A toothed belt runs in a pocket milled into the front of a metal case. This part closes the pocket. It should also serve as a counterweight, because the unit that it belongs to is tail-heavy.

- Datum: the middle of the case's front face, 178 mm wide and 70 high.
- Threads M5, 11 mm deep, at x = ±81, y = ±26 mm.
- Two screw heads stand out of the face, 8.5 mm across and 5 high, at (9, 20) and (75, 0). They must stay in place when the cover comes off.
- A sheet metal nose lies 14 mm in front of the face.
- Mass: at least 0.8 kg.
- Pulleys and belt stay behind the face.
- Spray and grit.
- 20 a year.

A thin sheet would close the pocket, but the cover has to weigh 0.8 kg, so I use the depth that is there. Of the 14 mm in front of the case, a 10 mm plate leaves 4. The button heads of its M5 screws take 2.75, and 1.25 remain.

In stainless 304, 178 x 68 x 10 mm weigh about 0.94 kg. Aluminium of the same size would give a third of that. Stainless also needs no paint.

The plate is 1 mm lower than the case at top and bottom, so it can't stand out beyond its edges.

Two holes of 10 mm go round the protruding heads. The case therefore stays screwed down while the belt is changed.

The outline is laser-cut with 2 mm corners, and the holes are drilled in a jig to match the case. It stays flat, without bends.

CAD program (FreeCAD, mm):

```python
"""Belt cover, drawn where it sits in its unit. The brief's datum lies at (415, -129, 0); its x is Y here, its y is Z, and the cover's thickness grows toward +X."""

import FreeCAD as App
import Part
from FreeCAD import Vector

FRAME_FRONT = 355
FRAME_LEFT = -38
FRAME_RIGHT = -128
COVER_T = 1.5
PLATE_T = 10
SIDE_OUT = FRAME_RIGHT + 2 * COVER_T
SIDE_MID = SIDE_OUT + PLATE_T / 2
RAIL_T = 8
SPINE = 16
SPINE_Y = FRAME_LEFT - RAIL_T - SPINE / 2
NOSE_BLOCK = 50
NOSE_BLOCK_RIGHT = -218
NOSE_Z = 35
BELT_COVER_T = 10
CLEARANCE = {4: 4.5, 5: 5.5, 6: 6.6, 8: 9, 10: 11, 12: 13.5, 16: 17.5}
FORE = Vector(1, 0, 0)


def plain(points, way, d, depth):
    return [Part.makeCylinder(d / 2, depth, Vector(*p), way) for p in points]


def clear(points, way, size, depth):
    return plain(points, way, CLEARANCE[size], depth)


END_SCREWS = [(SIDE_MID, z) for z in (-20, 20)] + [(SPINE_Y, 0)]
NOSE_REAR = FRAME_FRONT + PLATE_T
NOSE_FRONT, NOSE_BLOCK_LEFT = NOSE_REAR + NOSE_BLOCK, FRAME_LEFT - 2
BELT_COVER_SCREWS = [(y, z) for y in (NOSE_BLOCK_LEFT - 8, NOSE_BLOCK_RIGHT + 8) for z in (-26, 26)]
BELT_COVER_HOLES = (clear([(NOSE_FRONT, y, z) for y, z in BELT_COVER_SCREWS], FORE, 5, BELT_COVER_T)
                    + plain([(NOSE_FRONT, y, z) for y, z in END_SCREWS[1:]], FORE, 10, BELT_COVER_T))  # room for the heads of the block's screws

width, height = NOSE_BLOCK_LEFT - NOSE_BLOCK_RIGHT, 2 * NOSE_Z - 2
plate = Part.makeBox(BELT_COVER_T, width, height, Vector(NOSE_FRONT, NOSE_BLOCK_RIGHT, -height / 2))
plate = plate.makeFillet(2, [e for e in plate.Edges if abs(e.BoundBox.XLength - BELT_COVER_T) < 0.01])

result = plate.cut(BELT_COVER_HOLES)
Part.show(result)
```
